On each side of a pool robot three gears run in open water on a side plate. They need a plate over them that keeps grit and fingers out and stops them from sliding off. That makes 10,000 a year.

Datum: the plate's inner face, midway between the axles; x along the robot, y up, z outward, mm. The middle gear is 110 across at (0, −16.9), on a 20 mm pin that ends at z 13.2. Two gears 52 across sit at (±77, −16.9). All three end at z 12.5. From the outer two, pinions 36 across carry on outward to z 26 and must stay free. Four posts for 3.9 screws end at z 13.5, at (±45, −68) and (±45, 40).

Wheel flanges pass at z 19 beyond x ±47; between them there's room to z 21.2. Keep y within −77 and 60. The gears turn at up to 120 rpm.

The space over the outer gears is thin: posts at z 13.5, wheels at z 19. A 2.5 mm plate ends at z 16 and leaves 3 mm to the wheels. I mould it in glass-filled polypropylene, which stays stiff in water at that thickness.

The plate stands 1 mm off the gears. Its two holes are 38 mm wide, so they clear the 36 mm pinions by 1 mm all round but hold back the 52 mm gears behind them.

Between the wheels there is more depth, so a hollow boss with sloping sides rises to z 21 and stiffens the middle. Inside it, a round land 31 mm across comes back to z 13.5, over the middle gear's pin, and keeps that gear on. Inside corners are rounded to 1.25 mm. Four 4.4 mm holes take the screws.

A flat plate alone wouldn't keep grit and fingers out. Its edge would stand 10.5 mm off the side plate's outer face, which lies at z 3, and with ends at x ±104 the outer gears' teeth would run 1 mm inside that edge. So a skirt 2 mm thick runs round the edge, down to z 4, and leaves a gap of 1 mm. Its ends lie at x ±106.5, so that even with its draft and its rounded corner it clears the teeth by 1.3 mm.

The side plate also has two 8.8 mm holes through which motor screws come out. One lies under the guard, at (53, 13) on the left side and at (−53, 13) on the right, and lets coarse grit in from behind, skirt or no skirt. The other, at (108, −24) on the left and (−108, −24) on the right, reaches in under the skirt and opens the gap there to 1.3 mm. I ask the side plate's designer for a push-in plug in each, flush with the outer face. Until those are in, coarse grit still gets to the gears. Grit finer than the 1 mm gaps will get in even then.

The part in build123d (millimetres):

```python
"""Gear guard."""

import functools
import math
from build123d import *

DRAFT = 1
SKIN = 2.5  # the guard's wall
CLEAR = 4.4
AXLE_Y = 147
GUARD, GUARD_Z, GUARD_SCREWS = [(54, -76, 8), (106.5, -38, 16), (106.5, 4, 16), (54, 48, 8)], 13.5, [(45, -68), (45, 40)]  # the plate over the gears
SKIRT, SKIRT_FOOT = 2, 4  # thickness of the skirt round the gears, and its lower edge, 1 off the side plate
MODULE = 2
RING_TEETH, PINION_TEETH, STEP_TEETH, CENTRE_TEETH = 88, 16, 24, 53
PINION_REACH = MODULE * (RING_TEETH - PINION_TEETH) / 2
GEAR_Y = MODULE * (STEP_TEETH + CENTRE_TEETH) / 2
GEAR_DROP = math.sqrt(PINION_REACH**2 - (AXLE_Y - GEAR_Y) ** 2)
SUB = Mode.SUBTRACT


def lean(height, draft=DRAFT):
    return abs(height) * math.tan(math.radians(draft))


def both(half):
    """A whole outline from its half at x >= 0."""
    return [*half, *((-p[0], *p[1:]) for p in reversed(half) if p[0])]


def pairs(*spots):
    """Each spot and its twin on the other side."""
    return [(side * p[0], *p[1:]) for p in spots for side in (1, -1)]


def box(x0, x1, y0, y1, r=0):
    return [(x0, y0, r), (x1, y0, r), (x1, y1, r), (x0, y1, r)]


def inset(points, by):
    """An outline (x, y) or (x, y, corner radius), moved inward."""
    turn = math.copysign(1, sum(a[0] * b[1] - a[1] * b[0] for a, b in zip(points, points[1:] + points[:1])))
    moved = []
    for a, p, b in zip(points[-1:] + points[:-1], points, points[1:] + points[:1]):
        u, v = Vector(p[0] - a[0], p[1] - a[1]).normalized(), Vector(b[0] - p[0], b[1] - p[1]).normalized()
        step, r = (u + v) * (turn * by / (1 + u.dot(v))), p[2] if len(p) > 2 else 0
        moved.append((p[0] - step.Y, p[1] + step.X, r and max(r - by * turn * math.copysign(1, u.cross(v).Z), 0.4)))
    return moved


def loop(points, z):
    """A closed wire round an outline, with its corners rounded; z is one height, or one for each corner."""
    spots = [Vector(p[0], p[1], h) for p, h in zip(points, z if isinstance(z, list) else [z] * len(points))]
    bends = []
    for a, p, b, given in zip(spots[-1:] + spots[:-1], spots, spots[1:] + spots[:1], points):
        if len(given) < 3 or not given[2]:
            bends.append((p, p, p))
            continue
        u, v = (a - p).normalized(), (b - p).normalized()
        reach, half = given[2] / math.tan(math.radians(Vector(u.X, u.Y).get_angle(Vector(v.X, v.Y))) / 2), math.radians(u.get_angle(v)) / 2
        bends.append((p + u * reach, p + (u + v).normalized() * (reach * (1 - math.sin(half)) / math.cos(half)), p + v * reach))
    edges = []
    for bend, following in zip(bends, bends[1:] + bends[:1]):
        if bend[0] is not bend[2]:
            edges.append(Edge.make_three_point_arc(*bend))
        if (following[0] - bend[2]).length > 1e-5:
            edges.append(Edge.make_line(bend[2], following[0]))
    return Wire(edges)


def stack(*levels, on=Plane.XY):
    """A solid ruled through outlines, each given as (outline, height)."""
    return Solid.make_loft([loop(*level) for level in levels], ruled=True).moved(on.location)


def prism(points, z0, z1, draft=DRAFT, on=Plane.XY):
    """An outline at z0, drawn out to z1 and narrowing by the draft (widening, if that is negative)."""
    if draft:
        return stack((points, z0), (inset(points, lean(z1 - z0, draft)), z1), on=on)
    with BuildPart() as straight:
        extrude(Face(loop(points, z0)), z1 - z0, dir=(0, 0, 1))
    return straight.solid().moved(on.location)


def turned(profile, at=(0, 0), on=Plane.XY):
    """A profile (radius, height), revolved."""
    with BuildPart() as round_part:
        revolve(Face(loop(profile, 0).moved(Plane.XZ.location)), Axis.Z)
    return round_part.solid().moved(on.location * Location(at[:2]))


def peg(d, z0, z1, at=(0, 0), draft=DRAFT, on=Plane.XY):
    """A round boss or core pin: d across at z0, narrowing toward z1."""
    return turned([(0, z0), (d / 2, z0), (d / 2 - lean(z1 - z0, draft), z1), (0, z1)], at, on)


def hole(at, z0, z1, d=CLEAR, on=Plane.XY):
    return peg(d, z0, z1, at, 0, on)


def corners(shape, inside=True):
    """The edges along which a shape's faces meet at a sharp angle: its inside corners, or its outside ones."""
    owners, found = {}, ShapeList()
    for face in shape.faces():
        for edge in face.edges():
            owners.setdefault(edge, []).append((face, edge))
    for (a, edge), (b, _) in (pair for pair in owners.values() if len(pair) == 2):
        turn = a.normal_at(edge @ 0.5).cross(b.normal_at(edge @ 0.5)).dot(edge % 0.5)
        if (-turn if inside else turn) > 0.7:
            found.append(edge)
    return found


@functools.cache
def make_gear_guard():
    with BuildPart() as guard:
        add(prism(both(GUARD), SKIRT_FOOT, GUARD_Z + SKIN))
        add(prism(inset(both(GUARD), SKIRT), SKIRT_FOOT, GUARD_Z), mode=SUB)  # the gears' room, inside the skirt
        add(prism(box(-36, 36, -52, 24, 10), GUARD_Z + 1, GUARD_Z + SKIN + 5, 30))  # a stiffening boss between the wheels
        add(prism(box(-33, 33, -49, 21, 8), GUARD_Z - 0.1, GUARD_Z + 5, 30) - peg(30, GUARD_Z - 1, GUARD_Z + 6, (0, -GEAR_DROP), -20), mode=SUB)
        add(peg(24, GUARD_Z + SKIN, GUARD_Z + 9, (0, -GEAR_DROP), -20), mode=SUB)
        fillet(corners(guard.part), SKIN / 2)
        add([hole(at, GUARD_Z - 1, GUARD_Z + 4, MODULE * (PINION_TEETH + 2) + 2) for at in pairs((GEAR_Y, -GEAR_DROP))], mode=SUB)
        add([hole(at, GUARD_Z - 1, GUARD_Z + 4) for at in pairs(*GUARD_SCREWS)], mode=SUB)
    return guard.part


result = make_gear_guard()
```
